- Closes the top of a robot's lower shell, below the open slot through which a laser scanner looks out.
- Datum: tops of four M4 posts at (±120, ±130), z 0; y rearward, mm.
- Shell: top face at z −9, about 443 square, with a 420 square mouth.
- Passing through: four 12 mm pillars at (±112, ±164); the scanner, 76 in diameter, at (0, −70).
- Front: a control panel, ±97 wide at y −193.5, widening to ±127 at y −219.
- Lights: two strips, 14 × 370, stick underneath along x ±197 and shine up into a 5 mm thick diffuser ring, 426 square and 28 wide, stuck on top.
- The scan plane is at z 21; cover and ring stay below z 12.
- No load but its own weight and the lights. Black.
- 300 a year.

This is a large, shallow lid with no load, so a vacuum-formed ABS sheet with routed openings is enough. The forming tool costs little beside an injection tool of this size, which matters at 300 a year.

From a 3 mm sheet the wall comes out at 2.8 mm, so the top lies at z 2.8 and the diffuser ring ends at z 7.8, well under the scan. The cover is 438 mm square and overlaps the shell's mouth by 9 mm on each side. Its rim stops 0.8 mm above the shell, so the cover rests on its four posts and not on the shell. The sides have 1° of draft.

Openings leave 1 mm round the pillars and 2 mm round the scanner. Each light strip shines through three slots, 110 × 7 mm. Bridges of 12 mm between them keep the edge in one piece, and 3.5 mm of sheet on either side of a slot takes the strip's adhesive. The front cut-out follows the panel's flanks.

The part in CadQuery (millimetres):

```python
"""Top cover. Here z counts from the floor: the tops of the posts, z 0 in the brief, lie at 220."""

import math
import cadquery as cq

SIDES = (-1, 1)
CORNERS = [(a, b) for a in SIDES for b in SIDES]
CLEAR = {2.5: 2.9, 3: 3.4, 4: 4.5, 5: 5.5, 6: 6.6}
BASE, CORNER_R, DRAFT = 450, 25, 1
SLOPE = math.tan(math.radians(DRAFT))
SHELL_TOP = 211
COVER, COVER_LOW, COVER_UNDER, COVER_WALL, COVER_EDGE_R = 438, SHELL_TOP + 0.8, 220, 2.8, 5.8
COVER_TOP = COVER_UNDER + COVER_WALL
COVER_SCREWS = [(a * 120, b * 130) for a, b in CORNERS]
LIGHT_X = 197
LIGHT_SLOT = (110, 7)
LIGHT_PITCH = 122
PANEL_Y, PANEL_LIP_Y, PANEL_HALF, PANEL_LIP_HALF = -196, -219, 96, 125
PANEL_WALL = 2.5
LIDAR_Y = -70
LIDAR_HOLE = 80
PILLAR_HOLE = 14
PILLARS = [(a * 112, b * 164) for a, b in CORNERS]


def tub(wide, corner, low, top, edge, wall=0, below=0):
    """A drafted block with a round top edge; with wall, the room inside a formed cover, carried on below its rim."""
    inset = wall - below * SLOPE
    profile = cq.Sketch().rect(wide - 2 * inset, wide - 2 * inset).vertices().fillet(corner - inset)
    return (
        cq.Workplane("XY", origin=(0, 0, low - below))
        .placeSketch(profile)
        .extrude(top - wall - low + below, taper=DRAFT)
        .faces(">Z")
        .edges()
        .fillet(edge - wall)
    )


COVER_FORM = (COVER, CORNER_R - (BASE - COVER) / 2, COVER_LOW, COVER_TOP, COVER_EDGE_R)


def scoop(z, height):
    """What the top cover and the light band leave free for the panel."""
    back, side, knee = PANEL_Y + PANEL_WALL + 0.5, PANEL_LIP_HALF + 2.5, PANEL_LIP_Y + 2.5
    half = [(side, -BASE / 2 - 10), (side, knee), (PANEL_HALF + 2, back)]
    return (
        cq.Workplane("XY", origin=(0, 0, z))
        .polyline([*half, *[(-x, y) for x, y in half[::-1]]])
        .close()
        .extrude(height, both=True)
        .edges("|Z")
        .edges("not <Y")
        .fillet(3.5)
    )


openings = (
    cq.Workplane("XY", origin=(0, 0, COVER_TOP))
    .moveTo(0, LIDAR_Y)
    .circle(LIDAR_HOLE / 2)
    .pushPoints(PILLARS)
    .circle(PILLAR_HOLE / 2)
    .pushPoints(COVER_SCREWS)
    .circle(CLEAR[4] / 2)
    .rarray(2 * LIGHT_X, LIGHT_PITCH, 2, 3)
    .slot2D(*LIGHT_SLOT, angle=90)
    .extrude(-2 * COVER_WALL)
)

cover = (
    tub(*COVER_FORM)
    .cut(tub(*COVER_FORM, COVER_WALL, 1))
    .cut(scoop(SHELL_TOP, 20))
    .cut(openings)
)

result = cover
```
